- Ends a stack of pneumatic valve bases: shuts its galleries, takes the tie rods' pull and carries one end of the terminal on a flat plate.
- Datum: joint face x 0, underside z 0, y rearward, stack front y 3.
- Gasketed galleries, y/z: supply 21.5–48.5/16.5–26.5 (notched; the gasket's window also rises to z 31.5 at y 21.5–24.3 and joins pilot air); pilot air 56.5–73.5/22–36.5 (L-shaped); main exhausts 22–35.5/33.5–39.5 and 56.5–65.5/28–39.5; pilot exhausts 76–83.5/26–39.5 and 95–103.5/34.5–39.5.
- Front: 8 mm silencer cartridge (head 9.5 mm across, 8 mm long) for both pilot exhausts, 8 mm plugged spare supply port; both 17 mm deep.
- M4 × 100 rods, 9 mm washers, 700 N each, y/z 29/24.5, 99.5/29.5, 68/7; their 8 mm inserts start at x −81.7.
- Neighbour's pips: 3.9 × 3.8 mm at 24/5.6 and 102.5/6.6.
- Last board's socket, in a dry gasketed duct, stands 1 mm out of the joint: y/z 77.8–100.7/18–20.2.
- M5 mounting screws in metal bushes, 7.53 × 7.5 mm: y −5 and 115.
- Last valve: 1.2 mm from the joint, up to z 66.3; shield its side.
- 7 bar, proof 21; −5 to 50 °C.
- 20,000 yearly.

Seven bar on about 370 mm² of supply and pilot-air windows pushes this plate off with 260 N, and proof pressure with 780 N. The three rods hold it with 2,100 N.

It is injection moulded in PA6-GF30, 15 mm thick at the base but cored from both faces, since a solid block would sink and warp. A 3 mm skin closes most of the supply gallery. Over a 13 mm span at 21 bar it sees about 0.5 × 2.1 × (13/3)² = 20 MPa.

The rod seats lie 9.2 mm from the joint. With a 0.8 mm washer, a 100 mm rod then fills its 8 mm insert. Under each washer, 700 N on 48 mm² is 15 MPa.

One passage, narrower beyond the first pilot exhaust, runs back from the upper front bore to both of them, so one silencer serves both. A 3 mm passage links the lower bore to supply.

Feet at front and rear have 7.5 mm holes for metal bushes. The silencer's head reaches out to y −5, over the front screw's axis, and covers half of its 8.5 mm head, so a straight key can't reach it. The mounting instructions must therefore ask for a ball-ended 4 mm key, which turns at up to 25°. Tilted 10° forward, it has moved 19 × tan 10° = 3.4 mm where it meets the silencer's underside, 19 mm above the screw's socket, and its half width is only 2.3 mm. Above the base, a hollow wall rises to 66 mm and shields the last valve.

The part in CadQuery (millimetres):

```python
"""Right end plate."""

import cadquery as cq

DRAFT = 0.5
DEPTH = 107
VALVE_WEB = 0.8
BOARD_X = 1.1
PIP_D, PIP_L = 4, 3.8  # pips line each base up with the next before their connectors meet
PIP_SLOT = PIP_D + 0.8  # one pip of each pair has room along the line between the two
INSIDE_R, RIB_R, CORNER_R = 1.2, 0.8, 1.6  # roots of walls and of ribs, and corners of pockets
BASE_BOARD_Z = 16.4
END_L = 15
FRONT, DECK, LEDGE = 3, 42, 43.5
SMALL = dict(tube=4, body=8, ring=7.6, groove=6.2, zs=(30, 12.2))  # ISO 14743 push-in ports
SERVICE = dict(SMALL, zs=(35, 22))  # pilot exhaust and spare supply port
PORT_DEPTH = 17
SERVICE_X = 7.5
STAPLE_Y = 6
STAPLE_WIRE = 1.2
FEET = [(7.7, FRONT - 8), (7.7, DEPTH + 8)]
FOOT_H = 7.5
BUSH_D = 7.53
PILOT_YS = (82, 96.5)
CONTACT_Y = sum(PILOT_YS) / 2
PILOT_EXHAUSTS = [(76, 26), (83.5, 26), (83.5, 39.5), (76, 39.5)], [(95, 34.5), (103.5, 34.5), (103.5, 39.5), (95, 39.5)]  # 82 and 84
RODS, ROD_SEAT, STACK_PIPS = [(29, 24.5), (99.5, 29.5), (68, 7)], 9.2, [(24, 5.6), (102.5, 6.6)]
VALVE_H = 23.5
VALVE_Z = DECK + VALVE_WEB
CAP_Y = 9
TIGHT = 0.03
PLANES = {"X": "YZ", "Y": "XZ", "Z": "XY"}  # outlines across an axis are given in the other two coordinates


def rect(u0, u1, v0, v1, r=0):
    return poly([(u0, v0), (u1, v0), (u1, v1), (u0, v1)], r)


def poly(points, r=0):
    outline = cq.Sketch().polygon(points + points[:1])
    return outline.vertices().fillet(r).reset() if r else outline


def discs(d, *centres):
    return cq.Sketch().push(centres).circle(d / 2).reset()


def pip_slot(at):
    return cq.Sketch().push([at]).slot(PIP_SLOT - PIP_D, PIP_D).reset()


def prisms(axis, a, b, *outlines, draft=0, r=0):
    """The outlines extruded along the axis from a to b, narrowing by the draft, with the edges at b rounded by r."""
    origin = tuple(a if name == axis else 0 for name in "XYZ")
    length = a - b if axis == "Y" else b - a
    solids = cq.Workplane("XY")
    for outline in outlines:
        solid = cq.Workplane(PLANES[axis], origin=origin).placeSketch(outline).extrude(length, taper=draft)
        if r:
            solid = solid.faces((">" if b > a else "<") + axis).edges().fillet(r)
        solids.add(solid)
    return solids


def core(axis, a, b, *outlines, draft=DRAFT, r=0):
    """A moulded pocket with its mouth at a and its floor at b, which meets the walls in a radius r."""
    return prisms(axis, a, b, *outlines, draft=draft, r=r)


top = VALVE_Z + VALVE_H - 0.3
plate = prisms("Z", DECK, top, poly([(-5, CAP_Y), (4.5, CAP_Y), (4.5, 44), (14.8, 63), (14.8, 86), (4.5, 95), (4.5, DEPTH - 0.2), (-5, DEPTH - 0.2)], 2.5), draft=1, r=1.2)
plate = plate.cut(prisms("Z", DECK, top, rect(-6, 0, 0, DEPTH)))
plate = plate.union(prisms("X", 0, END_L, poly([(FRONT, 0), (DEPTH, 0), (DEPTH, DECK), (CAP_Y - 0.4, DECK), (CAP_Y - 0.5, LEDGE), (FRONT, LEDGE)])))

for (x, y), way in zip(FEET, (1, -1)):
    foot = (
        cq.Workplane("XY")
        .moveTo(x - 5.8, y)
        .threePointArc((x, y - 5.8 * way), (x + 5.8, y))
        .lineTo(x + 5.8, y + 8.5 * way)
        .lineTo(x - 5.8, y + 8.5 * way)
        .close()
        .extrude(FOOT_H, taper=1)
    )
    plate = (
        plate.union(foot)
        .cut(core("Z", FOOT_H, 0, discs(BUSH_D - TIGHT, (x, y)), draft=0))
        .cut(core("Z", 0, FOOT_H - 2.5, rect(x - 3.8, x + 3.8, *sorted((y + 5.6 * way, y + 8.5 * way)), 0.5)))
    )

# Bores for the cartridges, and the slots for the staple that locks each pair; those near a side face are open to it
leg_x = (SERVICE["groove"] + STAPLE_WIRE) / 2 - 0.1  # the staple's legs spring against the groove
inner, outer = leg_x - 0.8, leg_x + 0.7
groove = rect(STAPLE_Y - 0.7, STAPLE_Y + 0.7, 2, LEDGE - 1.3)
plate = (
    plate.cut(core("Y", FRONT, FRONT + PORT_DEPTH, discs(SERVICE["body"], *[(SERVICE_X, z) for z in SERVICE["zs"]])))
    .cut(core("X", END_L, SERVICE_X + inner, groove))
    .cut(core("X", 0, SERVICE_X - inner, groove))
    .cut(core("Z", LEDGE, LEDGE - 1.5, rect(SERVICE_X - outer, SERVICE_X + outer, STAPLE_Y - 0.7, STAPLE_Y + 0.7), draft=0))
)

for end, d, aside in zip(PILOT_YS, (6.6, 4.8), (0.5, 1.3)):  # from both pilot exhaust galleries
    plate = plate.cut(core("Y", FRONT + PORT_DEPTH, end, discs(d, (SERVICE_X - aside, SERVICE["zs"][0]))))
plate = plate.cut(core("Y", FRONT + PORT_DEPTH, 23.5, discs(3, (SERVICE_X, SERVICE["zs"][1]))))

# Ends of the galleries, room for the last board's socket and weight-saving pockets in the inner face
plate = (
    plate.cut(core("X", 0, 7.5, rect(76, 83.5, 32, 39.5, 1), poly(PILOT_EXHAUSTS[1], 1), rect(21.5, 32.5, 16.5, 20, 0.5), rect(21.5, 24.3, 18, 29.8, 1)))
    .cut(core("X", 0, 2, rect(26.5, 35.5, 28.5, 31.5, 1), rect(38.5, 53.5, 31.5, 39.5, 1), rect(56.5, 65.5, 31.5, 39.5, 1), rect(68, 73.5, 31.5, 36.5, 1), rect(85.5, 93, 31.5, 39.5, 1)))
    .cut(core("X", 0, BOARD_X + 0.3, rect(CONTACT_Y - 12, CONTACT_Y + 12, BASE_BOARD_Z + 1, BASE_BOARD_Z + 4.5)))
    .cut(core("X", 0, PIP_L, pip_slot(STACK_PIPS[0]), discs(PIP_D, STACK_PIPS[1])))
    .cut(core("X", 0, 11.5, rect(63, 85, 41.3, top - 3, CORNER_R), r=INSIDE_R))
    .cut(core("X", 0, 8.5, rect(57, 61.3, 41.5, top - 3, 1), rect(8.3, 19.8, 27.3, 29.7, 1), r=RIB_R))
    .cut(core("X", 0, 5.8, rect(50.5, 55.3, 41.5, top - 3, CORNER_R), rect(87, 90.5, 41.5, top - 3, CORNER_R), r=INSIDE_R))
    .cut(core("X", 0, 1.8, rect(12, 48.8, 42.5, top - 3, CORNER_R), rect(92.5, 104, 42.5, top - 3, CORNER_R), r=INSIDE_R))
    .cut(core("X", 0, ROD_SEAT, discs(4.6, *RODS)))
    .cut(core("X", END_L, ROD_SEAT, discs(9.4, *RODS)))
    .cut(core("X", END_L, 3, rect(9, 61.8, 2.2, 14.5, CORNER_R), poly([(35.2, 16.5), (63.5, 16.5), (63.5, 13.2), (72.5, 13.2), (72.5, 29.5), (35.2, 29.5)], CORNER_R),
              poly([(74.2, 2.2), (105, 2.2), (105, 23.3), (93.3, 23.3), (93.3, 29.5), (74.2, 29.5)], CORNER_R), r=INSIDE_R))
    .cut(core("X", END_L, 9.7, rect(21.5, 33.5, 16, 18.5, 1), rect(84.5, 93.2, 31.8, 39.2, 1), rect(95, 105, 35.7, 40, 1)))
    .cut(core("X", END_L, 10.8, rect(8.3, 23.5, 27.3, 29.7, 1)))
    .cut(core("X", END_L, 12.7, rect(9, 93.5, 31.5, 39.5, CORNER_R), r=INSIDE_R))
)

result = plate
```
